The battery of a small drone, up to 0.5 kg, is strapped to this tray and hangs below it in flight. Two cross-bars, 6 mm wide and 70 mm apart between centres, carry the tray; each has two pilot holes for 2.5 mm screws, 19 mm apart and centred. The battery lies flat against the face away from the bars, so nothing may stand proud there. It is held by a 20 mm strap that passes through the tray between the bars and must suit packs of different lengths. The worst load is 15 N, the battery at 3 g. The tray is used outdoors, and 20,000 are made a year.

A flat support with a few holes needs no mould: it is routed, drilled and countersunk from 2 mm phenolic laminate.

The plate is 99 × 39.5 mm, narrowing to 34 mm over the middle, and reaches 14.5 mm past each pair of screws to support the pack's ends. Two slots, 42 × 3.2 mm, let a 20 mm strap shift along by about 20 mm to suit the pack.

The slots also make the weakest section: 34 − 2 × 3.2 = 27.6 mm of width remains. With 15 N in the middle of the 70 mm span the moment is 263 N mm, and the stress 263 / 18.4 = 14 MPa, which is low for this laminate. The four screw holes are countersunk to 4.7 mm, about 1 mm deep, so the heads lie flush under the battery and 1 mm of straight hole remains.

The part in FreeCAD (millimetres):

```python
"""Battery tray, drawn upside down. A waisted plate with two strap slots; its top face, z = 0, is the battery's and looks down in flight."""

import FreeCAD as App
import Part
from FreeCAD import Vector

SCREW_HOLE = 2.7
CSK_D = 4.7
TRAY_T = 2.0
TRAY_L, TRAY_W, TRAY_WAIST_W, TRAY_WAIST_L, TRAY_SHOULDER, TRAY_CORNER_R, TRAY_BLEND_R = 99.0, 39.5, 34.0, 48.0, 4.0, 5.0, 2.0
TRAY_SLOT_X, TRAY_SLOT = 11.4, (42.0, 3.2)
TRAY_SCREW_X, BRACKET_Y = 9.5, 35.0


def four_corners(quarter):
    """An outline from its points in the first quadrant."""
    half = [*quarter, *((-x, y) for x, y in reversed(quarter))]
    return [*half, *((-x, -y) for x, y in half)]


def upright_edges(shape):
    """The plate's edges along z, known by their centres at half its thickness."""
    return [e for e in shape.Edges if abs(e.CenterOfMass.z + TRAY_T / 2) < 1e-4]


def strap_slot(x):
    """A round-ended slot along y, through the plate."""
    r = TRAY_SLOT[1] / 2
    y = TRAY_SLOT[0] / 2 - r
    wire = Part.Wire([
        Part.LineSegment(Vector(x + r, -y, 0), Vector(x + r, y, 0)).toShape(),
        Part.Arc(Vector(x + r, y, 0), Vector(x, y + r, 0), Vector(x - r, y, 0)).toShape(),
        Part.LineSegment(Vector(x - r, y, 0), Vector(x - r, -y, 0)).toShape(),
        Part.Arc(Vector(x - r, -y, 0), Vector(x, -y - r, 0), Vector(x + r, -y, 0)).toShape(),
    ])
    return Part.Face(wire).extrude(Vector(0, 0, -TRAY_T))


TRAY_SCREW_SPOTS = four_corners([(TRAY_SCREW_X, BRACKET_Y)])

outline = [Vector(x, y, 0) for x, y in four_corners([(TRAY_WAIST_W / 2, TRAY_WAIST_L / 2), (TRAY_W / 2, TRAY_WAIST_L / 2 + TRAY_SHOULDER), (TRAY_W / 2, TRAY_L / 2)])]
tray = Part.Face(Part.makePolygon(outline + outline[:1])).extrude(Vector(0, 0, -TRAY_T))
tray = tray.makeFillet(TRAY_BLEND_R, [e for e in upright_edges(tray) if abs(e.CenterOfMass.y) < BRACKET_Y])
tray = tray.makeFillet(TRAY_CORNER_R, [e for e in upright_edges(tray) if abs(e.CenterOfMass.y) > BRACKET_Y])

for x in (-TRAY_SLOT_X, TRAY_SLOT_X):
    tray = tray.cut(strap_slot(x))

down = Vector(0, 0, -1)
for x, y in TRAY_SCREW_SPOTS:
    spot = Vector(x, y, 0)
    tray = tray.cut(Part.makeCylinder(SCREW_HOLE / 2, TRAY_T, spot, down))
    # a 90 degree countersink is as deep as its radius shrinks
    tray = tray.cut(Part.makeCone(CSK_D / 2, SCREW_HOLE / 2, (CSK_D - SCREW_HOLE) / 2, spot, down))

result = tray
Part.show(result)
```
